Carrying the magnets of a robot joint's motor, this part passes 0.65 N m to a 4.005 mm ground steel shaft at up to 80 °C; heights are in mm rearward from the rear face of the shaft's 4x9x4 bearing. The shaft reaches 7.2, a 10x15x4 bearing lies from 5.1 to 9.1, and a sensor magnet, 6 across, from 8.2 to 10.7; a steel yoke of 46.6 bore and 49 outside must end at 2.8, and inside it 28 magnets, 4 wide and 1.5 thick, are spaced evenly and end at 1.5. Fixed windings reach up to 2.9 within radius 20.3, and their iron core up to 1.4 within radius 21.5. Four fixed screw tips lie above 4.7 from radius 21.4 outward, and a fixed plate above 3.9 from radius 23 outward, its inner edge sloping up to 5.9 at radius 21; 1,500 a year.

The disc reaches over the windings like a shallow lid. Its web is 1.2 mm thick and starts at 3.5 mm, 0.6 mm clear of them. The back is bevelled beyond 40.8 mm across, because a flat one would pass the screw tips with almost no gap and, carried out to the rim, run into the fixed plate.

The shaft is pressed dry into a 3.98 mm bore. With H6 on h5 the fit is 0.012 to 0.025 mm tight. I estimate 1.1 N m of grip at the loose end and 80 °C, to be tested.

The rim is 46.63 mm, a press fit in the yoke, with a thin flange as the yoke's stop. Twenty-eight slots, 4.1 mm wide and 0.8 mm deep, space the magnets without a jig.

7075-T6 keeps the rotor light, and six 9 mm holes in the web make it lighter. The 10 mm journal, shaft bore and sensor magnet's pocket are turned in one chucking, so they run true together.

The model, in build123d:

```python
"""Rotor disc. z runs rearward from the joint's output face; the brief's zero, the rear face of the shaft's bearing, is at z = 31.2."""

from build123d import *

WALL = 1.2
LEAD_IN = 0.3
EDGE = 0.2
PRESS = 0.03  # of the rim in the yoke, on the diameter
PIN_PRESS = 0.02
BOND = 0.05  # glue line, on the diameter
SHAFT_BEARING = (4, 9, 4)
HUB_BEARING = (10, 15, 4)
RACE = 0.28  # a ring's share of the bearing's section
IN_RING_W = 5
THRUST_WASHER = (8, 26.8, 0.3)
STATOR_D = 43
POLES = 28
SHEET_T, SHEETS = 0.35, 28
STACK = SHEET_T * SHEETS
AIR_GAP = 0.3
MAGNET_L = 10
MAGNET_T = 1.5
YOKE_BORE = STATOR_D + 2 * (AIR_GAP + MAGNET_T)
YOKE_L = 11.8
COMB_H, COMB_SLOT = 0.8, 4.1  # fingers on the rotor disc that space the magnets
ROTOR_RIM_BORE, ROTOR_HUB_D, ROTOR_FILLET = 43.8, 9, 2
ROTOR_BACK_D = 40.8  # bevelled from here outward, to pass the plate screws' tips
ROTOR_FLANGE_D, ROTOR_FLANGE_T = 47.8, 0.5  # the yoke's stop
VENTS, VENT_D, VENT_PCD = 6, 9, 27
ENCODER_MAGNET = (6, 2.5)
ENCODER_GAP = 1
Z_IN_RING = 20.7
Z_THRUST = Z_IN_RING + IN_RING_W
Z_HUB_FLOOR = Z_THRUST + THRUST_WASHER[2]
Z_SHAFT_BEARING = Z_HUB_FLOOR + WALL
Z_ROTOR_HUB = Z_SHAFT_BEARING + SHAFT_BEARING[2]
Z_STACK = 22.8
Z_MAGNET = Z_STACK + (STACK - MAGNET_L) / 2
Z_ROTOR_RIM = Z_MAGNET + MAGNET_L - COMB_H
Z_YOKE = 22.2
Z_WEB = 34.7
Z_HUB_BEARING = 36.3
Z_BOARD = 43.7
ENCODER_CHIP = (3, 3, 0.8)
Z_ENCODER_MAGNET = Z_BOARD - ENCODER_CHIP[2] - ENCODER_GAP - ENCODER_MAGNET[1]
LOW = (Align.CENTER, Align.CENTER, Align.MIN)


def inner_shoulder(bearing):
    """The largest shoulder that touches only a bearing's inner ring."""
    return round(bearing[0] + RACE * (bearing[1] - bearing[0]), 1)


ROTOR_DISC = [
    (SHAFT_BEARING[0] - PIN_PRESS, Z_ROTOR_HUB, EDGE), (inner_shoulder(SHAFT_BEARING), Z_ROTOR_HUB), (inner_shoulder(SHAFT_BEARING), Z_ROTOR_RIM),
    (ROTOR_HUB_D, Z_ROTOR_RIM), (ROTOR_HUB_D, Z_WEB), (ROTOR_RIM_BORE, Z_WEB), (ROTOR_RIM_BORE, Z_ROTOR_RIM),
    (YOKE_BORE + PRESS, Z_ROTOR_RIM, LEAD_IN), (YOKE_BORE + PRESS, Z_YOKE + YOKE_L), (ROTOR_FLANGE_D, Z_YOKE + YOKE_L),
    (ROTOR_FLANGE_D, Z_YOKE + YOKE_L + ROTOR_FLANGE_T), (YOKE_BORE - 1, Z_YOKE + YOKE_L + ROTOR_FLANGE_T), (ROTOR_BACK_D, Z_WEB + WALL),
    (inner_shoulder(HUB_BEARING), Z_WEB + WALL), (inner_shoulder(HUB_BEARING), Z_HUB_BEARING), (HUB_BEARING[0], Z_HUB_BEARING),
    (HUB_BEARING[0], Z_ENCODER_MAGNET + ENCODER_MAGNET[1], LEAD_IN), (ENCODER_MAGNET[0] + BOND, Z_ENCODER_MAGNET + ENCODER_MAGNET[1], LEAD_IN),
    (ENCODER_MAGNET[0] + BOND, Z_ENCODER_MAGNET), (SHAFT_BEARING[0] - PIN_PRESS, Z_ENCODER_MAGNET)]


def corners(contour):
    """A contour's (radius, z) points, with its chamfers cut."""
    points = [Vector(d / 2, z) for d, z, *_ in contour]
    out = []
    for k, (here, corner) in enumerate(zip(points, contour)):
        chamfered = len(corner) > 2 and corner[2]
        out += [here + (other - here).normalized() * corner[2] for other in (points[k - 1], points[(k + 1) % len(points)])] if chamfered else [here]
    return [(p.X, p.Y) for p in out]


def half_section(contour):
    with BuildSketch(Plane.XZ) as section:
        with BuildLine():
            Polyline(corners(contour), close=True)
        make_face()
    return section.sketch


with BuildPart() as disc:
    revolve(half_section(ROTOR_DISC), Axis.Z)
    fillet(disc.edges().filter_by(GeomType.CIRCLE).filter_by_position(Axis.Z, Z_WEB - 0.01, Z_WEB + 0.01), ROTOR_FILLET)
    with Locations((0, 0, Z_ROTOR_RIM)):
        with PolarLocations(ROTOR_RIM_BORE / 2, POLES):
            Box(4 * MAGNET_T, COMB_SLOT, COMB_H, align=LOW, mode=Mode.SUBTRACT)
    with Locations((0, 0, Z_WEB + WALL)):
        with PolarLocations(VENT_PCD / 2, VENTS):
            Hole(VENT_D / 2)

result = disc.part
```
